- Carries the battery across the belly of a small walking robot; 2,000 a year.
- Datum: torso centre, x to the robot's left, y to the back.
- Torso plates: inner faces at y = ±20, the front one 2 mm thick and the back one 1.5 mm. Each has slots 10.2 mm wide and 1.7 mm high at x = ±24.
- Battery: 80 × 35 × 18 mm, 100 g, lengthwise along x on a foam pad. It slides in and out at the left by hand.
- A 12 × 1 mm strap runs lengthwise round battery and shelf, along y = -10.
- Pillars 5.5 mm across flats cross the torso at x = ±47.5, level with the shelf.
- A pair of 1.3 mm leads rises past the right end near x = -42, y = 12.
- The robot falls over: take 50 g, or 49 N from the battery.

The two torso plates already have slots, so the shelf needs no screws: four tabs hold it once the plates close. It is a flat laser-cut piece of 1.5 mm 5052 aluminium, tumbled so that the strap and leads meet no burrs, then anodised.

If the 49 N of a fall acted on the middle of the 40 mm span, the moment would be 49 × 40 / 4 = 490 N mm. On an 80 × 1.5 mm section that is 16 MPa.

The tabs are 10 mm wide and 42.8 mm from tip to tip, so they end inside the outer faces of both plates. The body is 39.8 mm deep, 0.1 mm short of each plate.

The shelf is as long as the battery, with an ear at each end that brings the front half to 87 mm. Each ear has a 2 × 14 mm slot that keeps the strap from sliding sideways. The ears stop at y = 0, which leaves the rear corner free for the rising leads, and they clear the pillars.

The part in CadQuery (millimetres):

```python
"""Battery shelf. As long as the pack, with an ear at each end that keeps the strap."""

import cadquery as cq

BLACK_T = 1.5  # the shelf's thickness, and how far its tabs stand out
SERVO_H = 40
SERVO_FACE = SERVO_H / 2
BATTERY = (80, 35, 18)
SHELF_PLAY = 0.2
SHELF_TAB_X = 24
SHELF_TAB_W = 10
STRAP_T = 1
STRAP_Y = -10
STRAP_SLOT = (2, 14)


def both_sides(points):
    return [(side * x, y) for x, y in points for side in (-1, 1)]


def symmetric(half):
    """The outline of which this is the half at +x."""
    return [*half, *((-x, y) for x, y in reversed(half) if x)]


end, side = BATTERY[0] / 2, SERVO_FACE - SHELF_PLAY / 2
ear = [(end + STRAP_T + 2.5, -side), (end + STRAP_T + 2.5, 0), (end, 0), (end, side)]
shelf = cq.Workplane("XY").polyline(symmetric(ear)).close().extrude(BLACK_T).edges("|Z").fillet(1.5)
tabs = (
    cq.Workplane("XY")
    .rarray(2 * SHELF_TAB_X, 1, 2, 1)
    .rect(SHELF_TAB_W, 2 * (side + BLACK_T))
    .extrude(BLACK_T)
    .edges("|Z")
    .fillet(0.5)
)
strap_slots = (
    cq.Workplane("XY")
    .pushPoints(both_sides([(end + STRAP_T / 2, STRAP_Y)]))
    .rect(*STRAP_SLOT)
    .extrude(BLACK_T)
    .edges("|Z")
    .fillet(0.8)
)

result = shelf.union(tabs).cut(strap_slots)
```
